Fills and braces one side frame of a winch cart, and keeps legs and clothing off the turning drum behind it.

- The opening lies between steel tubes. Its corners, measured forward from the cart's rear face and up from the ground, are (40, 535), (40, 236), (796, 76) and (655, 535) mm.
- The tubes are 40 mm wide across the cart, with 3 mm corner radii.
- The two people who tip the cart back pull up to 560 N at the handle; the panel helps to keep the frame from racking.
- The cart is overweight, so every kilogram counts.
- Outdoors, in rain.
- Two per cart, 240 a year.

A flat sheet in the opening does more against racking than a diagonal tube, and covers the lower part of the drum as well. Along the top edge, 560 N over 614 mm of 0.8 mm sheet is a shear of only 1.1 MPa, so thickness is set by weight. At 0.8 mm each panel weighs 1.6 kg; at 1.5 mm it would weigh 3 kg.

I use DC01 sheet, which is sold this thin and welds to the steel tubes. Bare, it would rust in the rain, so it is painted together with the frame once it is welded in. The laser cuts the four-sided outline 0.5 mm inside the opening along each edge. A blank cut to the opening itself has no clearance at all, and jams in any frame that the welding has drawn in. The stitches still bridge a gap of 0.5 mm, and put little heat into the sheet. The sheet sits 3 mm inside the tubes' outer faces, just where their corner radii end and the flat begins.

There are no holes or bends, so the same blank serves both sides.

CAD program (build123d, mm):

```python
"""Side panel."""

import math
from build123d import *

UP = (0, 0, 1)
PITCH = {2: 0.4, 2.5: 0.45, 3: 0.5, 4: 0.7, 5: 0.8, 6: 1, 8: 1.25, 10: 1.5, 12: 1.75, 16: 1, 18: 1.5, 20: 1}


def sin(angle):
    return math.sin(math.radians(angle))


def cos(angle):
    return math.cos(math.radians(angle))


def tan(angle):
    return math.tan(math.radians(angle))


def polar(radius, angle, about=(0, 0)):
    return (about[0] + radius * cos(angle), about[1] + radius * sin(angle))


def crossing(a, angle_a, b, angle_b):
    """Where the line through a meets the line through b."""
    return polar(((b[0] - a[0]) * sin(angle_b) - (b[1] - a[1]) * cos(angle_b)) / sin(angle_b - angle_a), angle_a, a)


LENGTH = 850
TUBE_DEEP = 30
TUBE_WIDE = 40
RAIL_TOP = 565
RAKE = 17
SLOPE = 12
BED_Z = 214
RAIL_UNDER = RAIL_TOP - TUBE_DEEP
PANEL_THICK = 0.8
PANEL_GAP = 0.5  # along each edge, since welding draws the frame in
LEG_BACK = (LENGTH - TUBE_DEEP / cos(RAKE), 0)
SILL_REAR = crossing((0, BED_Z + TUBE_DEEP / 2 / cos(SLOPE)), -SLOPE, (TUBE_WIDE, 0), 90)


def facing(at, way, x=None):
    """A place whose Z points along way."""
    return Location(Plane(origin=at, z_dir=way, x_dir=x))


def half_section(*points):
    """The (radius, height) outline of a round piece."""
    with BuildSketch(Plane.XZ) as section:
        Polygon(*points, align=None)
    return section.sketch


def drill(holes):
    """Cuts the holes; a blind thread has three more pitches of core hole and the drill's point under it."""
    for hole in holes:
        r, end = hole.d / 2, hole.depth
        mouth = [(hole.sink / 2, 0), (r, hole.sink / 2 - r)] if hole.sink else [(r, 0)]
        floor = [(0, end)]
        if hole.blind:
            core, deep = r - PITCH[hole.d] / 2, end + 3 * PITCH[hole.d]
            floor = [(core, end), (core, deep), (0, deep + core / tan(59))]
        section = facing(hole.at, hole.along) * half_section((0, 0), *mouth, (r, end), *floor)
        revolve(section, Axis(hole.at, hole.along), mode=Mode.SUBTRACT)


def plate(outline, thick, holes=()):
    with BuildPart() as part:
        extrude(outline, thick, dir=UP)
        drill(holes)
    return part.part


sill = (TUBE_WIDE, SILL_REAR[1] + TUBE_DEEP / 2 / cos(SLOPE))
top = (TUBE_WIDE, RAIL_UNDER)
with BuildSketch() as outline:
    Polygon(top, sill, crossing(sill, -SLOPE, LEG_BACK, 90 + RAKE), crossing(top, 0, LEG_BACK, 90 + RAKE), align=None)
    offset(amount=-PANEL_GAP)

result = plate(outline.sketch, PANEL_THICK)
```
